- Closes a six-cell sealed battery, vents it and carries it. Datum: centre of the lid's lower edge; x along the length, y to the back.
- Container: collar 259.4 x 166.4 mm. A rim 255.6 x 162.6 mm and five 1.1 mm partitions at 41.2 mm pitch rise 10 mm; the joint must be tight to gas and acid.
- Welded tabs, 14 x 17 mm, rise to 17: at x 0 and ±82.4, y 62; at x ±41.2, y -62.
- Posts, 18 mm, at x ±106, y -62, with 17.5 x 3 O-rings and poured seals. The 16 mm terminal faces are at 29.
- Six rubber valve caps, 9.3 mm bore, at 41 mm pitch on y 2.5, each under an 18 x 3 mm porous disc. One strip, 229 x 30 x 1.8 mm, covers all; gas must still escape.
- A 20 mm webbing strap pulls up 210 N at each end.
- Bay: 265 x 172 mm. UL 94 V-0.

So many seats in one piece call for injection moulding, in V-0 ABS. The lid is 260 x 167 x 24 mm, plus 2 mm for the rims of its terminal wells, and hollow underneath, with a 2.8 mm roof and walls of about 2.5 mm round its wells.

The rim enters a groove 10.4 mm deep, the partitions enter grooves about 20 mm deep, and boxes of 16 x 19 mm take the tabs. All open downwards, so the upturned lid can be filled with epoxy and the container lowered in. Each post passes an 18.5 mm hole into a 22.7 mm ring seat, under a well that holds the poured seal.

The valve caps stretch over 10 mm tubes. Their wells share a duct 3 mm wide under the strip, which ends in a notch at its rear edge that the strip can't cover.

For carrying, each end has a hooked slot with a tongue 8.5 mm deep. With 210 N on its middle, its root sees about 24 MPa; the sharp edges see more and need a test. A 4 mm web takes the pull down to the glued rim. The pockets under the lugs need a slide each.

The model, in CadQuery:

```python
"""Lid."""

from math import radians, tan
import cadquery as cq

length, width, height, corner_r = 260, 167, 208, 5
draft = 0.5
cells, cell_pitch = 6, 41.2  # the container's cells
seat_z = 184
cell_inset = 4.2
cell_r = 3
lid_h = height - seat_z
step_h, step_inset, top_r, edge_r = 13, 4.5, 4.5, 1
wall, skirt, lip_inset = 2.8, 1.8, 5.9
groove_h = 10.4
groove_w = 2.5
groove_wall = 1.6
tab_box = (16, 19)
blend_r, groove_r = skirt / 2, 1.2  # the inside corners under the lid, and the ends of its grooves
handle_w, handle_r, pocket_x, ledge_x, ledge_depth = 88, 2.5, 119.5, 117, 1.5
handle_t = 4.3
beam_t, beam_back, beam_r, web_t = 8.5, 0.8, 4, 4  # with a beam under it and a web at its root, a tongue bears twice its half of the weight
slot_front, slot_back, slot_x, slot_r = -12.5, 10.5, 124, 1.5
tongue_x, tongue_y, tongue_tip, mouth_y = 127.5, 2, 1, 15
mark_x, mark_d, mark_bar, mark_depth = 76, 12.5, 1.6, 0.8
well_d, well_outer, well_rim = 25.5, 30, 2
well_floor, well_draft = 8, 2
post_hole, post_lead = 18.5, 1.5  # the hole's cone draws the post to within 0.2 of its middle
ring_floor, ring_seat_d, ring_lead = 3.5, 22.7, 0.4  # squeezes the O-ring by 21%
strip_l, strip_w, strip_y, strip_r, strip_gap = 229, 30, 2.5, 1.5, 0.25
vent_w, vent_depth = 6, 0.6  # the notch at the strip's rear edge lets the gas out, and clears the vestige of the strip's gate
strip_t = 1.8
ridge_rows = 25
trap_w, trap_depth = 2.5, 0.2  # grooves take the ridges' melt, so that the strip lands on the recess floor
duct_w, duct_depth = 3, 0.8  # leads the gas from all wells to the vent
disc_d, disc_t, disc_tight = 18, 3, 0.1  # a porous flame arrester is pressed into the mouth of each well
valve_pitch, valve_well_d, valve_floor, valve_wall = 41, 16, 10, 2.6
port_d, port_bore, port_top = 10, 6, 15.5
cast_r = 1.5
terminal_x = 106
terminal_y = 62
cell_xs = [(i - (cells - 1) / 2) * cell_pitch for i in range(cells)]
plus_sides = [1 if i % 2 else -1 for i in range(cells)]
welds = [(x + cell_pitch / 2, -side * terminal_y) for x, side in zip(cell_xs[:-1], plus_sides)]
partitions = [(x + cell_pitch / 2, 0) for x in cell_xs[:-1]]
valves = [((i - (cells - 1) / 2) * valve_pitch, strip_y) for i in range(cells)]
terminals = [(-terminal_x, -terminal_y), (terminal_x, -terminal_y)]
cell_l = width - 2 * cell_inset
roof_h = lid_h - wall
recess_h = lid_h - strip_t
disc_h = recess_h - duct_depth - disc_t


def inset(by):
    return length - 2 * by, width - 2 * by


def stand(part, start, end):
    """Puts a part on the height start, upside down if the height end is lower."""
    if end < start:
        part = part.rotate((0, 0, 0), (1, 0, 0), 180)
    return part.translate((0, 0, start))


def block(size, radius, start, end, taper=draft):
    """A rounded block that narrows from the height start to the height end."""
    outline = cq.Sketch().rect(*size).vertices().fillet(radius)
    part = cq.Workplane("XY").placeSketch(outline).extrude(abs(end - start), taper=taper)
    return stand(part, start, end)


def peg(d, start, end, taper=draft):
    """A round peg that narrows from the height start to the height end."""
    rise = abs(end - start)
    cone = cq.Solid.makeCone(d / 2, d / 2 - rise * tan(radians(taper)), rise)
    return stand(cq.Workplane(obj=cone), start, end)


def copies(part, points):
    """The part at each of the points."""
    return cq.Workplane("XY").pushPoints(points).eachpoint(lambda loc: part.val().moved(loc))


def inside_corners(room):
    """The edges of a hollow, open below, at which the walls round it meet in a notch."""
    body = room.val()

    def is_notch(edge):
        middle = edge.positionAt(0.5)
        if not blend_r <= middle.z <= lid_h:
            return False
        normals = [face.normalAt(middle).normalized() for face in edge.ancestors(body, "Face").Faces()]
        return not body.isInside(middle + (normals[0] - normals[-1]) * 0.05, 0.01)

    return room.edges().filter(is_notch)


def recess_backing():
    return block((2 * pocket_x, strip_w + 2 * wall), strip_r, roof_h, recess_h - wall).translate((0, strip_y, 0))


def glue_room():
    """The lid's grooves for rim and partitions, and its boxes round the welded tabs"""
    groove = block((groove_w, inset(step_inset + wall)[1]), groove_r, 0, roof_h).cut(recess_backing())
    groove = inside_corners(groove).fillet(blend_r)
    box = block(tab_box, cast_r, 0, roof_h).edges(">Z").fillet(blend_r)
    return (
        block(inset(skirt), corner_r - skirt, 0, groove_h)
        .cut(block(inset(lip_inset), cell_r, groove_h, 0))
        .edges(">Z")
        .fillet(blend_r)
        .union(copies(block((groove_w, cell_l), 0.5, 0, groove_h), partitions))
        .union(copies(groove, partitions))
        .union(copies(box, welds))
    )


def handle_pocket():
    """The room under the roof of the right-hand lug."""
    mouth = cq.Plane(origin=(length / 2, 0, (step_h + lid_h - handle_t) / 2), xDir=(0, 1, 0), normal=(-1, 0, 0))
    outline = cq.Sketch().rect(handle_w - 2 * wall, lid_h - handle_t - step_h).vertices().fillet(edge_r)
    pocket = cq.Workplane(mouth).placeSketch(outline).extrude(length / 2 - pocket_x, taper=2 * draft)
    # A loop of 20 mm webbing hooks under the tongue's beam; the web leads its pull down to the glued rim
    support = (
        cq.Workplane("YZ", origin=(pocket_x, 0, 0))
        .moveTo(slot_front - web_t, 0)
        .lineTo(slot_front, 0)
        .lineTo(slot_front, lid_h - beam_t - beam_r)
        .tangentArcPoint((beam_r, beam_r))
        .lineTo(slot_back / 2, lid_h - beam_t)
        .lineTo(slot_back / 2, lid_h)
        .lineTo(slot_front - web_t, lid_h)
        .close()
        .extrude(length / 2 - beam_back - pocket_x, taper=draft)
    )
    return pocket.cut(support)


def lid_outside():
    """The lid as seen from above, before it is hollowed."""
    lid = (
        block(inset(0), corner_r, 0, step_h)
        .edges(">Z")
        .fillet(edge_r)
        .union(block(inset(step_inset), top_r, step_h, lid_h))
        .union(block((length, handle_w), handle_r, 0, lid_h))
        .edges(">Z")
        .fillet(edge_r)
    )
    # Strap slots, each with a tongue, an entry notch and a ledge
    slot_depth = beam_t + edge_r
    slot = (
        cq.Workplane("XY", origin=(0, 0, lid_h))
        .polyline([(pocket_x, slot_front), (slot_x, slot_front), (tongue_x, tongue_y), (tongue_x + tongue_tip, tongue_y + tongue_tip),
                   (length / 2, tongue_y), (length / 2, mouth_y), (tongue_x, slot_back), (pocket_x, slot_back)])
        .close()
        .extrude(-slot_depth)
        .edges(cq.selectors.NearestToPointSelector((slot_x, slot_front, lid_h - slot_depth / 2)))
        .fillet(slot_r)
    )
    slot_y, ledge_z = (slot_front + slot_back) / 2, lid_h - ledge_depth
    ledge_mid = (pocket_x + ledge_x) / 2
    ledges = (
        cq.Workplane("XY", origin=(0, slot_y, ledge_z))
        .pushPoints([(-ledge_mid, 0), (ledge_mid, 0)])
        .box(pocket_x - ledge_x, slot_back - slot_front, ledge_depth, centered=(True, True, False))
    )
    lid = (
        lid.cut(slot)
        .cut(slot.mirror("YZ"))
        .cut(ledges)
        .edges(
            cq.selectors.NearestToPointSelector((-pocket_x, slot_y, ledge_z))
            + cq.selectors.NearestToPointSelector((pocket_x, slot_y, ledge_z))
        )
        .fillet(edge_r)
    )
    # Terminal wells with O-ring seats
    lid = (
        lid.union(copies(peg(well_outer, lid_h, lid_h + well_rim), terminals))
        .cut(copies(peg(well_d, lid_h + well_rim, well_floor, well_draft), terminals))
        .copyWorkplane(cq.Workplane("XY", origin=(0, 0, well_floor)))
        .pushPoints(terminals)
        .cboreHole(post_hole, ring_seat_d, well_floor - ring_floor, well_floor - post_lead)
        .cut(copies(peg(ring_seat_d + 2 * ring_lead, well_floor, ring_floor, 30), terminals))
        .edges(">Z")
        .edges(cq.selectors.RadiusNthSelector(-1))
        .fillet(edge_r)
    )
    # Strip recess; under it, valve wells with arrester seats, and port tubes
    recess = block((strip_l + 2 * strip_gap, strip_w + 2 * strip_gap), strip_r + strip_gap, lid_h, recess_h)
    disc_seat = cq.Workplane("XY", origin=(0, 0, disc_h)).circle((disc_d - disc_tight) / 2).extrude(recess_h - disc_h)
    lid = (
        lid.cut(recess.translate((0, strip_y, 0)))
        .cut(copies(disc_seat, valves))
        .cut(copies(peg(disc_d + 2 * ring_lead, recess_h, disc_h, 35), valves))
        .cut(copies(peg(valve_well_d, disc_h, valve_floor), valves))
        .union(copies(peg(port_d, valve_floor, port_top), valves))
        .faces("|Z")
        .filter(lambda face: abs(face.Center().z - valve_floor) < 1)
        .edges()
        .fillet(blend_r)
    )
    # Gas duct with its branch to the vent notch, and melt traps
    duct_floor = cq.Workplane("XY", origin=(0, strip_y, recess_h - duct_depth))
    duct = duct_floor.box((cells - 1) * valve_pitch, duct_w, duct_depth, centered=(True, True, False))
    vent = cq.Workplane("XY", origin=(0, strip_y, recess_h - duct_depth)).box(
        vent_w, strip_w / 2 + strip_gap + vent_depth, duct_depth + strip_t, centered=(True, False, False)
    )
    traps = (
        cq.Workplane("XY", origin=(0, strip_y, recess_h - trap_depth))
        .pushPoints([(0, -ridge_rows / 2), (0, ridge_rows / 2)])
        .box(strip_l - 2 * strip_r, trap_w, trap_depth, centered=(True, True, False))
    )
    lid = lid.cut(duct).cut(vent).cut(traps)
    # Polarity marks
    marks = (
        cq.Sketch()
        .push([(-mark_x, 0), (mark_x, 0)])
        .circle(mark_d / 2)
        .rect(2 * mark_d, mark_bar, mode="s")
        .reset()
        .push([(-mark_x, 0)])
        .rect(mark_bar, 2 * mark_d, mode="s")
        .reset()
    )
    return lid.cut(cq.Workplane("XY", origin=(0, -terminal_y, lid_h)).placeSketch(marks).extrude(-mark_depth))


def lid_inside():
    """The hollow under the lid, which leaves an even wall round each well, pocket and groove"""
    well = (
        peg(well_outer, lid_h, 0, well_draft / 2)
        .union(peg(well_outer + wall, roof_h, lid_h))
        .faces("|Z")
        .faces(">Z[1]")
        .edges(cq.selectors.RadiusNthSelector(0))
        .fillet(blend_r)
    )
    lug = block((length - 2 * (pocket_x - wall), handle_w), handle_r, roof_h, groove_h)
    tab_wall = block([side + 2 * groove_wall for side in tab_box], cast_r + groove_wall, roof_h, 0)
    room = (
        block(inset(step_inset + wall), top_r - wall, 0, roof_h)
        .cut(recess_backing())
        .cut(copies(peg(valve_well_d + 2 * valve_wall, roof_h, valve_floor - valve_wall), valves))
        .cut(copies(lug, [(-length / 2, 0), (length / 2, 0)]))
        .cut(copies(block((groove_w + 2 * groove_wall, width), 1, roof_h, 0), partitions))
        .cut(copies(tab_wall, welds))
    )
    return (
        inside_corners(room)
        .fillet(blend_r)
        .union(copies(peg(port_bore, valve_floor - valve_wall, port_top), valves))
        .cut(copies(well, terminals))
        .union(copies(peg(post_hole + 2 * post_lead, 0, post_lead, 45), terminals))
    )


pocket = handle_pocket()
result = lid_outside().cut(lid_inside()).cut(glue_room()).cut(pocket).cut(pocket.mirror("YZ"))
```
